- Lift plate running on a column and carrying an arm.
- Datum: midway between the rails, at the lower guide blocks' centres; z up.
- Rear, 40 mm from the column's rail seats: four guide blocks, x = ±67.5, z = 0 and 250, each with M6 threads 35 x 35 mm apart, 8 deep. Buffer blocks, 44 high x 36 wide, x = 7, z = 20 and 220. Switches, M3 screws at x = 14, z = 60 and 185, 11 mm apart.
- Front: reducer axis x = 14.8, z = 120, nose 80 mm, adjustable sideways; its plate has M8 screws 156 x 90 mm apart. Jack block, two M6 at x = 139.8, 26 mm apart. Two 15 mm brackets, x = ±105, z = 185 to 385.
- Top, z = 385: a table. Left edge: M5 earth screw, z = 320.
- Load: 88 kg; pinion force up to 4.2 kN.
- Damp; 20 a year.

Everything on the lift meets in this one plate, so its two faces must be flat and its hole patterns true to each other. It is milled from 25 mm aluminium tooling plate on both sides and black anodised. The earth screw's thread and a seat 12 mm across round it are masked, since the anodised film insulates and the lug needs bare metal. In steel it would weigh about 21 kg rather than 7 kg, all of it lifted.

The outline follows its neighbours: 270 x 435 mm, from x = -115 beside the left bracket to x = 155 beyond the jack block.

The guide blocks' screw heads are sunk 7 mm. That leaves 18 mm under them, and an M6 x 25 screw then enters the blocks by 7 of their 8 mm. A 92 mm opening gives the reducer's nose 6 mm all round for setting the mesh.

The buffer blocks have four screws and two 6 mm pin holes each, so pins take the blow. The bracket screws enter from behind, with sunk heads. Three M6 threads in the top edge hold the table.

The model, in CadQuery:

```python
"""Saddle. The solid's origin lies midway between the rails, in the rear face at the top edge: z = 0 here is z = 385 in the brief. The front looks toward -y."""

import math
import cadquery as cq


def grid(xs, ys):
    return [(x, y) for x in xs for y in ys]


def pair(half, middle=0):
    return [middle - half, middle + half]


def row(count, pitch, middle=0):
    return [middle + (k - (count - 1) / 2) * pitch for k in range(count)]


def spots(places, points):
    """A hole pattern as it lies at each of the places."""
    return [(u + du, v + dv) for u, v in places for du, dv in points]


PITCH = {3: 0.5, 5: 0.8, 6: 1}
CORE = {3: 2.5, 5: 4.2, 6: 5}
CLEAR = {6: 6.6}
THREAD_DEEP = {3: 9, 5: 12, 6: 14}
SINK = {6: 11}
SINK_DEEP = {6: 6.5}
GUIDE_ALONG, GUIDE_ACROSS, GUIDE_UNDER = 35, 35, 18
RACK_L = 1000
RACK_TEETH = 150
TOOTH_PITCH = RACK_L / RACK_TEETH
PINION_TEETH = 30
PINION_R = PINION_TEETH * TOOTH_PITCH / math.tau
PIN_D = 6
STOP_L = 44
STOP_EDGE = 8
STOP_WIDE = 36
JACK_L = 20
JACK_GAP = 20
JACK_HOLES = grid([0], pair(13))
MESH_L = 190
MESH_HOLES = grid(pair(78), pair(45))
NOSE_HOLE = 92
PLATE_T = 25
GAUGE = 135
RACK_X = -17
PINION_Z = 570
BLOCKS_Z = (450, 700)
STOP_X, STOPS_Z = 7, (470, 670)
SWITCH_X, SWITCHES_Z = 34, (510, 635)
SADDLE_SIDES, SADDLE_FOOT, SADDLE_TOP = (-115, 155), 400, 835
EARTH_Z = 770
KNEE_X = 105

FRONT = cq.Workplane("XZ", origin=(0, -PLATE_T, 0))  # points are (x, z)
REAR = cq.Workplane("ZX")  # points are (z, x)
TOP = cq.Workplane("XY", origin=(0, -PLATE_T / 2, 0))
SIDE = cq.Workplane("ZY", origin=(SADDLE_SIDES[0], -PLATE_T / 2, EARTH_Z - SADDLE_TOP))


def holes(body, face, points, diameter, depth):
    """Holes that go in at the points on a face."""
    return body.copyWorkplane(face).pushPoints(points).hole(diameter, depth)


def blind_threads(body, face, points, size):
    depth = THREAD_DEEP[size]
    body = holes(body, face, points, size, depth)
    return holes(body, face, points, CORE[size], depth + 3 * PITCH[size])


def sunk_holes(body, face, points, size, sink):
    """Counterbored screw holes."""
    return body.copyWorkplane(face).pushPoints(points).cboreHole(CLEAR[size], SINK[size], sink)


def down(zs):
    """Heights as seen from the saddle's top edge."""
    return [z - SADDLE_TOP for z in zs]


high = SADDLE_TOP - SADDLE_FOOT
saddle = (
    cq.Workplane("XZ")
    .center(sum(SADDLE_SIDES) / 2, -high / 2)
    .rect(SADDLE_SIDES[1] - SADDLE_SIDES[0], high)
    .extrude(PLATE_T)
    .edges("|Y")
    .fillet(6)
)

# What the plate needs to run on the lift's rails: screws of the blocks, the drive, the stops and the switches.
blocks = grid(pair(GAUGE / 2), down(BLOCKS_Z))
block_holes = grid(pair(GUIDE_ACROSS / 2), pair(GUIDE_ALONG / 2))
saddle = sunk_holes(saddle, FRONT, spots(blocks, block_holes), 6, PLATE_T - GUIDE_UNDER)

mesh = (RACK_X + PINION_R, PINION_Z - SADDLE_TOP)
jack = (mesh[0] + MESH_L / 2 + JACK_GAP + JACK_L / 2, mesh[1])
saddle = holes(saddle, FRONT, [mesh], NOSE_HOLE, PLATE_T)
saddle = holes(saddle, FRONT, spots([mesh], MESH_HOLES), 8, PLATE_T)
saddle = blind_threads(saddle, FRONT, spots([jack], JACK_HOLES), 6)

stops = grid(down(STOPS_Z), [STOP_X])
stop_holes = grid(pair(STOP_L / 2 - STOP_EDGE), pair(STOP_WIDE / 2 - STOP_EDGE))
stop_pins = grid([0], pair(STOP_WIDE / 2 - STOP_EDGE))
saddle = blind_threads(saddle, REAR, spots(stops, stop_holes), 6)
saddle = holes(saddle, REAR, spots(stops, stop_pins), PIN_D, PLATE_T)

switches = grid(down(SWITCHES_Z), [SWITCH_X])
switch_holes = grid(pair(5.5), [-20])
saddle = blind_threads(saddle, REAR, spots(switches, switch_holes), 3)

# Knees, table and earth
saddle = sunk_holes(saddle, REAR, grid(row(3, 65, -100), pair(KNEE_X)), 6, SINK_DEEP[6])
saddle = blind_threads(saddle, TOP, grid(row(3, 100, 30), [0]), 6)
saddle = blind_threads(saddle, SIDE, [(0, 0)], 5)

result = saddle
```
